On a welding rig an air cylinder moves the torch to and from the seam along a profile rail. This part joins the rail's carriage, the cylinder's rod and the tube that carries the torch holder. The carriage's flat top is the datum and has four M4 threads, 6 mm deep, on a 26 mm square. The tube, 24.95 mm in diameter, stands square to it in the middle of these threads and must be removable. The rod runs parallel to the rail, 14 mm above the datum, with an M10 x 1.25 thread and a 5 mm lock nut. Drawn in, its tip is 31 mm from the tube's axis and the cylinder's nose 61 mm. The rod pushes with 480 N, and the torch holder bends the tube with about 5 N·m. The shop builds 200 a year.

Three neighbours meet here at right angles, so a plain block with holes from three sides does the job. It is milled from 6061 aluminium, which keeps the moving mass low.

The rod lies 14 mm up, so a 28 mm thickness puts it in the middle. This also gives the tube 28 mm of bore; 5 N·m then presses on the bore's ends with only a few hundred newtons. An M8 screw from the side holds the tube.

The block reaches 43 mm from the tube towards the cylinder. The rod then has 12 mm of thread in it, and 13 mm stay free between lock nut and nose. On the other side it stops at 25 mm.

The four M4 screws pass close to the 25 mm bore. Their heads sink 7.5 mm and leave 1.9 mm of wall there. M4 x 25 screws then enter the carriage by 4.5 mm and do not touch bottom.

The model, in CadQuery:

```python
"""Slide block."""

import math
import cadquery as cq

DRILL_POINT = 118


def corners(x, y):
    return [(i * x, j * y) for i in (-1, 1) for j in (-1, 1)]


FEED_THREAD = 10
ROD_PITCH = 1.25
CARRIAGE_SCREWS = corners(13, 13)
SLIDE_XS = (-25, 43)
SLIDE_W = 56
SLIDE_T = 28
SLIDE_SINK = 7.5
TUBE_D = 25

# Block with the tube bore and the carriage screws
slide = (
    cq.Workplane("XY", origin=(sum(SLIDE_XS) / 2, 0, 0))
    .box(SLIDE_XS[1] - SLIDE_XS[0], SLIDE_W, SLIDE_T, centered=(True, True, False))
    .edges("|Z")
    .fillet(4)
    .faces(">Z")
    .workplane(origin=(0, 0, SLIDE_T))
    .hole(TUBE_D)
    .edges(cq.selectors.NearestToPointSelector((0, 0, SLIDE_T)))
    .chamfer(0.5)
    .faces(">Z")
    .workplane(origin=(0, 0, SLIDE_T))
    .pushPoints(CARRIAGE_SCREWS)
    .cboreHole(4.5, 8, SLIDE_SINK)
)

# Blind rod thread, drawn at its major diameter, with its tapping drill
thread_end = SLIDE_XS[1] - 14
drill_r = (FEED_THREAD - ROD_PITCH) / 2
drill_end = thread_end - 3 * ROD_PITCH
point = drill_r / math.tan(math.radians(DRILL_POINT / 2))
rod_hole = (
    cq.Workplane("XY", origin=(0, 0, SLIDE_T / 2))
    .polyline([
        (SLIDE_XS[1] + 1, 0),
        (SLIDE_XS[1] + 1, FEED_THREAD / 2),
        (thread_end, FEED_THREAD / 2),
        (thread_end, drill_r),
        (drill_end, drill_r),
        (drill_end - point, 0),
    ])
    .close()
    .revolve(360, (0, 0, 0), (1, 0, 0))
)
slide = slide.cut(rod_hole)

# Tapped M8 from the side into the tube bore
slide = (
    slide.faces("<Y")
    .workplane(origin=(0, -SLIDE_W / 2, SLIDE_T / 2))
    .circle(8 / 2)
    .cutBlind(-(SLIDE_W / 2 - 10))
)

result = slide
```
